Design the cover over the cells of a children's robot; it must open only with a screwdriver and keep its screw when open. The datum is the axis and flat end face of a 34.8 mm round housing, outward positive. A recess 32.4 mm across and 1.5 mm deep lies in that face. In its floor, on one side, is a slot from 12.4 to 15.7 mm radius and 7.6 mm wide; the wall there ends at −2.8 mm. At 172° from the slot and 17.8 mm radius is a boss, flush with the face, for a 2.3 × 8 tapping screw with a 4.4 mm head. A retaining washer, 4.8 × 0.8 mm, sits on the thread between boss and cover. The cell holder, 12.5 × 24 mm, stands out 3.5 mm. Legs swing past at 9 mm. 50,000 a year.

One screw is enough if the opposite side hooks in. A stem 1.5 mm thick and 7 mm wide drops through the slot, and its toe reaches 1.1 mm under the wall with 0.2 mm of clearance. The lid tilts in by about 10° and swings flat as the screw is driven. The captive screw sets that angle: it stands 8 − 2.2 = 5.8 mm out below the lid, 35.2 mm from the edge on which the lid tilts, and clears its boss only from 9.4°.

I mould it in ABS. Everything draws straight except the throat of the hook, which needs a slide. I accept that because it saves a second screw each time the cells are changed.

The holder stands proud, so the disc is a hollow crown with its ceiling at 3.8 mm, 0.3 mm clear. A 1.3 mm deep lip centres it in the recess. An ear carries the screw: the head sits in a well on a 2.2 mm seat, the hole is 2.5 mm, and a recess 5.2 mm across and 1.0 mm deep below takes the washer. In a recess of just the washer's thickness, 0.8 mm, a washer moulded 0.1 mm too thick would hold the ear 0.1 mm off its boss. With 0.2 mm to spare the lid closes flat, and 1.2 mm stays under the head. The central hub is the highest point at 6.5 mm, clear of the legs.

CAD program (CadQuery, mm):

```python
"""Battery lid. Its hook is on +X. It tilts in, so that the hook lies under the housing's wall; the captive screw holds the other side."""

import math
import cadquery as cq

DRAFT, FINE_DRAFT = 1.0, 0.6
PLAY = 0.2                      # between the hook's toe and the housing's wall
SCREW_HOLE_D = 2.5
WELL_D = 4.9
CEILING_Z = 20.2
DRUM_Z = 23
LID_SCREW_R, LID_SCREW_ANGLE, LID_BOSS_D = 17.8, 137, 5.8
DISC_R, DISC_T, DISC_CROWN_R, DISC_TOP, DISC_ROOM_R, DISC_ROOM_Z = 17.4, 2, 15.6, 4.9, 14.55, 3.8
DISC_LIP_R, DISC_LIP_H = 16.05, 1.3
DISC_EAR_W, DISC_EAR_ROOT_W, DISC_EAR_R, DISC_SEAT_Z = 7.8, 12, 22.4, 2.2
DISC_HUB_R, DISC_HUB_Z, DISC_RIB_ANGLE, DISC_RIB_W = 3.4, 6.5, 205, 3
DISC_SLOT_R, DISC_SLOT_W, DISC_SLOT_ANGLES = 9, 2.6, (0, 62)
WASHER_D = 4.8
WASHER_T = 0.8
HOOK_ANGLE, HOOK_W, HOOK_R, HOOK_T, HOOK_L = -35, 7, 15.6, 1.5, 1.2     # across the lid from its screw
HOOK_Z = CEILING_Z - PLAY - DRUM_Z

ORIGIN, UP = (0, 0, 0), (0, 0, 1)


def polar(origin, radius, angle):
    """The point at a radius and angle from origin."""
    return origin[0] + radius * math.cos(math.radians(angle)), origin[1] + radius * math.sin(math.radians(angle))


def plate(x0, x1, width, z0, z1, angle=FINE_DRAFT):
    """A drafted rectangular pad, centred on the X axis, its sides leaning in toward z1."""
    return cq.Workplane("XY", origin=((x0 + x1) / 2, 0, z0)).rect(x1 - x0, width).extrude(z1 - z0, taper=angle)


def taper(length, angle=FINE_DRAFT):
    """What draft takes off a diameter over a length."""
    return 2 * abs(length) * math.tan(math.radians(angle))


def boss(at, d, z0, z1, angle=DRAFT):
    """A drafted round boss or recess, d across at z0."""
    length = abs(z1 - z0)
    cone = cq.Solid.makeCone(d / 2, (d - taper(length, angle)) / 2, length, cq.Vector(*at, z0), cq.Vector(0, 0, z1 - z0))
    return cq.Workplane(obj=cone)


def arc_slot():
    """The drafted slot through the lid's top, with round ends."""
    start, sweep = DISC_SLOT_ANGLES
    half = DISC_SLOT_W / 2
    tip = half - taper(DISC_TOP - DISC_ROOM_Z, DRAFT) / 2
    middle = (
        cq.Workplane("XZ")
        .polyline([(DISC_SLOT_R - half, DISC_TOP), (DISC_SLOT_R + half, DISC_TOP),
                   (DISC_SLOT_R + tip, DISC_ROOM_Z), (DISC_SLOT_R - tip, DISC_ROOM_Z)])
        .close()
        .revolve(sweep, (0, 0), (0, 1))
    )
    end = (
        cq.Workplane("XZ", origin=(DISC_SLOT_R, 0, 0))
        .polyline([(0, DISC_TOP), (half, DISC_TOP), (tip, DISC_ROOM_Z), (0, DISC_ROOM_Z)])
        .close()
        .revolve(180, (0, 0), (0, 1))
    )
    return (
        middle
        .union(end.rotate((DISC_SLOT_R, 0, 0), (DISC_SLOT_R, 0, 1), 180))
        .union(end.rotate(ORIGIN, UP, sweep))
        .rotate(ORIGIN, UP, start)
    )


def side_disc():
    """The lid without its hook and screw seat, its ear at LID_SCREW_ANGLE."""
    disc = (
        cq.Workplane("XZ")
        .polyline([(0, 0), (DISC_R, 0), (DISC_R - 0.05, DISC_T - 0.4), (DISC_R - 0.45, DISC_T), (DISC_CROWN_R, DISC_T),
                   (DISC_CROWN_R - 0.05, DISC_TOP - 0.6), (DISC_CROWN_R - 0.65, DISC_TOP), (0, DISC_TOP)])
        .close()
        .revolve(360, (0, 0), (0, 1))
    )
    root = (DISC_ROOM_R - 1.5, -DISC_EAR_ROOT_W / 2)
    outline = (
        cq.Sketch()
        .polygon([root, (DISC_EAR_R, -DISC_EAR_W / 2), (DISC_EAR_R, DISC_EAR_W / 2), (DISC_ROOM_R - 1.5, DISC_EAR_ROOT_W / 2), root])
        .vertices()
        .fillet(1.5)
    )
    lug = cq.Workplane("XY").placeSketch(outline).extrude(DISC_TOP, taper=DRAFT).rotate(ORIGIN, UP, LID_SCREW_ANGLE)
    across = LID_SCREW_ANGLE + 90
    groove = cq.Workplane("XY", origin=(0, 0, DISC_HUB_Z)).slot2D(2 * 2.4 + 1.4, 1.4, across).extrude(-1, taper=DRAFT)
    rib = (
        cq.Workplane("XZ")
        .polyline([(DISC_HUB_R + 0.2, DISC_TOP - 0.5), (DISC_ROOM_R + 0.3, DISC_TOP - 0.5), (DISC_ROOM_R + 0.3, DISC_T - 0.2), (DISC_R - 0.6, DISC_T - 0.2),
                   (DISC_CROWN_R - 0.5, DISC_TOP + 0.8), (DISC_HUB_R + 2, DISC_TOP + 0.8)])
        .close()
        .extrude(DISC_RIB_W / 2, both=True)
        .rotate(ORIGIN, UP, DISC_RIB_ANGLE)
    )
    lean = taper(DISC_LIP_H, DRAFT)
    gap = (
        cq.Workplane("XY", origin=(LID_SCREW_R, 0, -DISC_LIP_H))
        .rect(10, LID_BOSS_D + 1 + lean)
        .extrude(DISC_LIP_H, taper=DRAFT)
        .rotate(ORIGIN, UP, LID_SCREW_ANGLE)
    )
    lip = (
        cq.Workplane("XZ")
        .polyline([(DISC_LIP_R - 1.1, 0), (DISC_LIP_R, 0), (DISC_LIP_R - lean / 2, -DISC_LIP_H), (DISC_LIP_R - 1.1 + lean / 2, -DISC_LIP_H)])
        .close()
        .revolve(360, (0, 0), (0, 1))
        .cut(gap)
    )
    return (
        disc
        .union(lug)
        .union(boss((0, 0), 2 * DISC_HUB_R + 1.2, DISC_TOP, DISC_TOP + 0.5))
        .union(boss((0, 0), 2 * DISC_HUB_R, DISC_TOP, DISC_HUB_Z))
        .cut(groove)
        .union(rib)
        .cut(boss((0, 0), 2 * DISC_ROOM_R, 0, DISC_ROOM_Z))
        .cut(arc_slot())
        .union(lip)
    )


blank, screw = side_disc().rotate(ORIGIN, UP, -HOOK_ANGLE), polar((0, 0), LID_SCREW_R, LID_SCREW_ANGLE - HOOK_ANGLE)

# a gap in the lip, and in it the hook's stem, toe and root
lid = (
    blank
    .cut(cq.Workplane("XY", origin=(HOOK_R, 0, 0)).rect(4 * HOOK_T, HOOK_W + 3).extrude(-DISC_LIP_H))
    .union(plate(HOOK_R - HOOK_T, HOOK_R, HOOK_W, 0, HOOK_Z))
    .union(plate(HOOK_R - HOOK_T + 0.05, HOOK_R + HOOK_L, HOOK_W - 0.1, HOOK_Z, HOOK_Z - HOOK_T))
    .union(plate(HOOK_R - HOOK_T - 0.05, DISC_ROOM_R + 0.1, HOOK_W + 0.1, DISC_ROOM_Z, 0))
)
lid = (
    lid
    .cut(boss(screw, WELL_D + 0.1, DISC_TOP, DISC_SEAT_Z))
    .cut(boss(screw, WELL_D + 1.5, DISC_TOP, DISC_TOP - 0.8, angle=45))
    .cut(cq.Workplane("XY").pushPoints([screw]).circle(SCREW_HOLE_D / 2).extrude(DISC_SEAT_Z))
    # deeper than the washer, so that a thick one doesn't hold the ear off its boss
    .cut(boss(screw, WASHER_D + 0.4, 0, WASHER_T + 0.2))
)

result = lid
```
